We need the part that closes the underside of a small servo and holds its control board. Measure down from the joint with the case, and x from the middle towards the lead end.

The case is 23 × 11.8 mm there with 1.1 mm corners, and has a recess inside its edge, 0.5 mm high and 0.5 mm in from the outside. The board, 11 × 9 × 0.8 mm with its lead-end corners cut by 1.2 mm, lies wholly below the joint, centred at x = 3.7. The motor's tail, at x = -6.24, reaches 2.0 mm down and shouldn't be able to drop. Four 1 × 18 mm screws with 1.9 × 0.8 mm heads come from below at x = ±9.95, y = ±4.35, and must bite at least 3 mm into a cover that starts 11.9 mm above the joint. A lead grommet 3.5 mm wide rests on the rim at the lead end.

Depth available is 5.7 mm. Expect dust and damp. Yearly need: 50,000.

The screws set the depth. Their heads must bear no more than 3.1 mm below the joint; I put them at 2.85, which puts 3.25 mm of screw into the cover. With the heads sunk in 0.95 mm counterbores the cap is 3.8 mm deep. The counterbores open at the corners. Over each head a post runs up to the joint, 2.85 mm of material, and a boss round it stands 1.1 mm above the counterbore's roof.

It is moulded in polycarbonate, with a 1.1 mm floor and 2° of draft. Three ribs a side stiffen the walls. Ledges cut into two of them on each side carry the board, and the opening is 0.1 mm smaller than the board, so it presses in and stays without screws. A sloped lead-in starts it.

A 2.4 mm pad ends 0.1 mm behind the motor's tail. A tongue 0.4 mm high and 0.5 mm thick enters the case's recess to locate the cap and keep dust out, with a 3.6 mm gap for the grommet.

CAD program (CadQuery, mm):

```python
"""Bottom cap. z runs up from its underside, so the joint with the case lies at z = CAP_H."""

import cadquery as cq

LENGTH, WIDTH, CORNER_R = 23, 11.8, 1.1
CAP_H = 3.8
MIDDLE_H = 11.9
WALL = 1.1
DRAFT, CAP_DRAFT = 0.5, 2
BASE_R = 0.6
INSIDE_R = 0.3
BLEND_R = 0.5
STEP_W, STEP_H, STEP_PLAY = 0.5, 0.4, 0.1  # stepped dust joint with the case
LEAD_IN = 0.15
RIB_REACH = 0.8
CAP_RIB_X, CAP_RIB_PITCH, CAP_RIB_T = -1.8, 6.4, 1
DECK_DROP = 0.5  # the motor hangs under a deck in the case, whose top lies this far below the cover
SEAM_Z = CAP_H + MIDDLE_H
DECK_Z = SEAM_Z - DECK_DROP
UNDER_DECK_Z = DECK_Z - WALL
SCREW_HOLE_D = 1.2
POST_R = 1.3
HEAD_NOTCH_R = 1.05
HEAD_NOTCH_W = 1.8
HEAD_NOTCH_H = 0.95
HEAD_BOSS_R = 1.9
SCREW_INSET = 1.55
SCREW_X, SCREW_Y = LENGTH / 2 - SCREW_INSET, WIDTH / 2 - SCREW_INSET
MESH_PLAY = 0.02
OUTPUT_X, PIN_CENTRES, MOTOR_CENTRES = 5.5, 6, 5.7
PIN_X = OUTPUT_X - PIN_CENTRES - MESH_PLAY
MOTOR_X = PIN_X - MOTOR_CENTRES - MESH_PLAY
MOTOR_L = 12
MOTOR_TAIL_H = 0.3
MOTOR_PAD_D = 2.4
MOTOR_PAD_GAP = 0.1
BOARD_L, BOARD_W, BOARD_T, BOARD_CORNER, BOARD_X = 11, 9, 0.8, 1.2, 3.7
BOARD_PLAY, BOARD_PRESS, BOARD_LEAD_IN = 0.1, 0.1, 0.4
BOARD_TOP_Z = CAP_H - BOARD_PLAY
BOARD_Z = BOARD_TOP_Z - BOARD_T
RELIEF_NECK_W = 3.5
RELIEF_PLAY = 0.1


def level(z):
    return cq.Workplane("XY", origin=(0, 0, z))


def drafted_down(outline, z, depth, angle, end_r=0):
    """A pocket or block that hangs from z and narrows downward, its end rounded by end_r."""
    plane = cq.Plane(origin=(0, 0, z), xDir=(1, 0, 0), normal=(0, 0, -1))
    prism = cq.Workplane(plane).placeSketch(outline).extrude(depth, taper=angle)
    if end_r:
        prism = prism.faces("<Z").edges().fillet(end_r)
    return prism


def screw_cylinders(z, r, height):
    return level(z).rarray(2 * SCREW_X, 2 * SCREW_Y, 2, 2).circle(r).extrude(height)


def case_outline(inset=0, post_r=0):
    """The case in plan, drawn in by inset; with post_r, less the four screw posts."""
    outline = (
        cq.Sketch()
        .rect(LENGTH - 2 * inset, WIDTH - 2 * inset)
        .vertices()
        .fillet(max(CORNER_R - inset, BASE_R))
        .reset()
    )
    if post_r:
        # Each circle starts on its outer side, clear of the outline
        posts = [
            cq.Location((side * SCREW_X, y, 0), (0, 0, 1), turn)
            for side, turn in ((1, 0), (-1, 180))
            for y in (-SCREW_Y, SCREW_Y)
        ]
        outline = outline.push(posts).circle(post_r, mode="s").reset()
    return outline


def room_outline(inset, post_r):
    """The inside of a case part in plan, blended into its screw posts."""
    return case_outline(inset, post_r).vertices().fillet(BLEND_R).reset()


def board_outline(play=0):
    """The corners at the lead end lie against the screw posts."""
    return (
        cq.Sketch()
        .rect(BOARD_L + 2 * play, BOARD_W + 2 * play)
        .vertices(">X")
        .chamfer(BOARD_CORNER)
        .reset()
    )


cap = drafted_down(case_outline(), CAP_H, CAP_H, CAP_DRAFT, BASE_R)

# Tongue that enters the case's recess; its gap locates the lead grommet
tongue = (
    level(CAP_H)
    .placeSketch(case_outline(STEP_W + STEP_PLAY, POST_R + STEP_PLAY))
    .extrude(STEP_H)
    .cut(level(CAP_H).placeSketch(case_outline(WALL, POST_R)).extrude(STEP_H))
    .cut(
        cq.Workplane("XY", origin=(LENGTH / 2, 0, CAP_H))
        .box(4 * WALL, RELIEF_NECK_W + RELIEF_PLAY, STEP_H, centered=(True, True, False))
    )
)
cap = cap.union(tongue)
cap = cap.cut(drafted_down(room_outline(WALL, POST_R), CAP_H, CAP_H - WALL, CAP_DRAFT, INSIDE_R))

# Bosses over the screw heads
bosses = screw_cylinders(WALL, HEAD_BOSS_R, HEAD_NOTCH_H).intersect(
    level(WALL).placeSketch(case_outline(STEP_W)).extrude(HEAD_NOTCH_H)
)
cap = cap.union(bosses)

# Three ribs a side
ribs = (
    cq.Workplane("XY", origin=(CAP_RIB_X, 0, WALL))
    .rarray(CAP_RIB_PITCH, WIDTH - 2 * WALL - RIB_REACH + STEP_W, 3, 2)
    .rect(CAP_RIB_T, RIB_REACH + STEP_W)
    .extrude(CAP_H - WALL, taper=DRAFT)
)
cap = cap.union(ribs)

# The board is pushed down a lead-in onto ledges in the ribs; ribs and screw posts grip its edges
board = level(BOARD_Z).placeSketch(board_outline(-BOARD_PRESS / 2)).extrude(CAP_H - BOARD_Z)
cap = cap.cut(board.translate((BOARD_X, 0, 0)))
lead_in = drafted_down(board_outline(LEAD_IN), CAP_H, BOARD_LEAD_IN, 30)
cap = cap.cut(lead_in.translate((BOARD_X, 0, 0)))

# A pad backs the motor's tail
cap = cap.union(
    cq.Workplane("XY", origin=(MOTOR_X, 0, WALL))
    .circle(MOTOR_PAD_D / 2)
    .extrude(UNDER_DECK_Z - MOTOR_L - MOTOR_TAIL_H - MOTOR_PAD_GAP - WALL)
)

# A counterbore for each screw head, open at the corner
corners = (
    level(0)
    .rarray(LENGTH, WIDTH, 2, 2)
    .rect(2 * HEAD_NOTCH_W, 2 * HEAD_NOTCH_W)
    .extrude(HEAD_NOTCH_H)
)
cap = cap.cut(screw_cylinders(0, HEAD_NOTCH_R, HEAD_NOTCH_H).union(corners))
cap = cap.cut(screw_cylinders(0, SCREW_HOLE_D / 2, CAP_H + STEP_H))

result = cap
```
